Each channel of a pipetting head is lifted by a rack, and the rack by a small gear that a long shaft turns. The gear stays in its channel and slides along the shaft as the head travels.

- Shaft: drawn bar, 4 mm square, running right through.
- Rack: module 0.5, 20 degrees, 5 mm thick, aluminium; its pitch line is 5 mm from the shaft's axis.
- Housing: a channel 8.8 mm thick, with its neighbour 0.2 mm away. Inside is a pocket 12 mm across and 5.12 mm deep. On one side of it an 8.05 mm bore, 1.68 mm long, leads out through acetal; on the other an 8.2 mm hole through a 2 mm steel lid.
- Load: 0.18 N m at most, both ways, at up to 250 mm/s of rack speed.
- No regular greasing.
- 600 a year.

A pitch radius of 5 mm at module 0.5 gives 20 teeth. Brass is chosen because it runs dry on the stainless shaft and in acetal, and it cuts cleanly at this size.

The gear is its own bearing: an 8 mm journal on each side of the teeth runs in the housing's holes, so no ball bearing has to fit into 8.8 mm. Both journals are turned in one chucking, which keeps them in line. They are smaller than the tooth root, 8.75 mm, so the hob passes over them. The whole part is 8.4 mm long. The journal in the acetal is 1.7 mm long and can stand out of its bore by 0.02 mm, well short of the neighbour; the one in the lid is 1.9 mm long and stays inside. Turned round, the gear could stand out by 0.22 mm, more than the gap of 0.2 mm, so the shorter journal must go into the acetal.

The teeth are 4.8 mm wide, to run free in the 5.12 mm pocket. At 0.18 N m the tooth force is 36 N, and 36 / (4.8 x 0.5 x 0.32) gives about 47 MPa at the root, modest for brass. The bore is broached 4.04 mm square, so that it slides on the bar. Teeth are thinned by 0.04 mm for backlash.

The model, in FreeCAD:

```python
"""Pinion. Its end at z = 0 is the shorter journal, which runs in the acetal."""

import math
import FreeCAD as App
import Part
from FreeCAD import Vector

MODULE = 0.5
PINION_TEETH = 20
PINION_R = MODULE * PINION_TEETH / 2
SQUARE = 4


def chained(runs):
    """A face from corner points and three-point arcs, joined by lines."""
    edges = []
    for run, following in zip(runs, runs[1:] + runs[:1]):
        if len(run) == 3:
            edges.append(Part.Arc(*run).toShape())
        if (run[-1] - following[0]).Length > 1e-6:
            edges.append(Part.makeLine(run[-1], following[0]))
    return Part.Face(Part.Wire(edges))


def polar(centre, radius, degrees):
    return Vector(centre[0] + radius * math.cos(math.radians(degrees)), centre[1] + radius * math.sin(math.radians(degrees)), 0)


SQUARE_BORE = SQUARE + 0.04
PINION_L, PINION_FACE, PINION_HUB = 8.4, (1.7, 6.5), 8
BACKLASH, PRESSURE = 0.04, math.radians(20)
RACK_PITCH = math.pi * MODULE

base, root, tip = PINION_R * math.cos(PRESSURE), PINION_R - 1.25 * MODULE, PINION_R + MODULE


def involute(r):
    return math.tan(math.acos(base / r)) - math.acos(base / r)


def half(r):
    return math.degrees((RACK_PITCH / 2 - BACKLASH) / 2 / PINION_R + involute(PINION_R) - involute(max(r, base)))


runs = []
for k in range(PINION_TEETH):
    a = 360 * k / PINION_TEETH
    rising, falling = ([polar((0, 0), r, a + s * half(r)) for r in (root, base, (base + tip) / 2, tip)] for s in (-1, 1))
    runs += [(rising[0],), tuple(rising[1:]), tuple(falling[:0:-1]), (falling[0],)]

section = chained(runs).translated(Vector(0, 0, PINION_FACE[0]))
teeth = section.extrude(Vector(0, 0, PINION_FACE[1] - PINION_FACE[0]))
hub = Part.makeCylinder(PINION_HUB / 2, PINION_L)
square_bore = Part.makeBox(SQUARE_BORE, SQUARE_BORE, PINION_L, Vector(-SQUARE_BORE / 2, -SQUARE_BORE / 2, 0))
pinion = teeth.fuse(hub).removeSplitter().cut(square_bore)

result = pinion
Part.show(result)
```
